In the output transformer of a 13.56 MHz generator, two copper tubes form one turn, and a part at one end must join them, feed 21 A DC into their middle from the circuit board, and help to carry two 55 g ferrite sleeves. Taking as datum the point on the board midway between the tubes, below the sleeves' end faces, the tubes are 12 mm thick, lie 14 mm to each side and 13 mm up, and stand 3 mm out of the sleeves. About 11.6 A rms of RF passes from tube to tube, the secondary's leads enter the board 15.5 mm out from the datum, and 300 pieces are needed a year.

Everything here is soldered, so I choose tinned copper: 1 mm sheet, laser cut and folded into an angle 52 mm wide and 24 mm high.

The two holes are 12.25 mm, which leaves 0.125 mm round each tube for solder to run in. The tubes stand 2 mm out of the plate, enough for a fillet. At least 4.8 mm of copper remains round each hole.

The foot is 8 mm deep and points away from the ferrites, so a soldering iron can reach it. It ends 7.5 mm short of the centres of the secondary's leads. Its flat part gives 52 × 6 = 312 mm² of joint.

The direct current crosses the bend at 21/52 = 0.4 A/mm², so the plate hardly warms from it. The RF runs only about 0.02 mm deep in copper and doesn't set the thickness.

CAD program (build123d, mm):

```python
"""Tap plate."""

from build123d import *

THIN = 1
CORE_X = 14
CORE_D = 26
TUBE_D = 12
PLATE_W, PLATE_H, PLATE_FOOT = 24, 24, 8
Y = Vector(0, 1, 0)
Z = Vector(0, 0, 1)
ORIGIN = [(0, 0)]
STANDING = (Align.CENTER, Align.CENTER, Align.MIN)


def block(x, y, z, mode=Mode.ADD):
    """A box between the limits on each axis."""
    with Locations((min(x), min(y), min(z))):
        Box(*(abs(b - a) for a, b in (x, y, z)), align=Align.MIN, mode=mode)


def bosses(d, span, points=ORIGIN, plane=Plane.XY, mode=Mode.ADD):
    """Cylinders between two heights over a plane."""
    with Locations(plane.offset(min(span))), Locations(*points):
        Cylinder(d / 2, max(span) - min(span), align=STANDING, mode=mode)


def holes(d, span, points=ORIGIN, plane=Plane.XY):
    bosses(d, span, points, plane, Mode.SUBTRACT)


def flange(corner, out, up, length, height, t):
    """A square bend and its leg. corner: the middle of the outer edge, as if sharp; out: the way the flat ran."""
    with BuildSketch(Plane(corner, x_dir=out, z_dir=out.cross(up))) as section:
        with Locations((-2 * t, 2 * t)):
            Circle(2 * t)
            Circle(t, mode=Mode.SUBTRACT)
        Rectangle(2 * t, 2 * t, align=(Align.MAX, Align.MIN), mode=Mode.INTERSECT)
        with Locations((0, 2 * t)):
            Rectangle(t, height - 2 * t, align=(Align.MAX, Align.MIN))
    extrude(section.sketch, length / 2, both=True)


xs = [-CORE_X, CORE_X]

width = xs[-1] - xs[0] + PLATE_W
with BuildPart() as plate:
    block((-width / 2, width / 2), (0, THIN), (2 * THIN, PLATE_H))
    flange((0, 0, 0), -Z, Y, width, PLATE_FOOT, THIN)
    holes(TUBE_D + 0.25, (-THIN, 0), [(x, CORE_D / 2) for x in xs], Plane.XZ)

result = plate.part
```
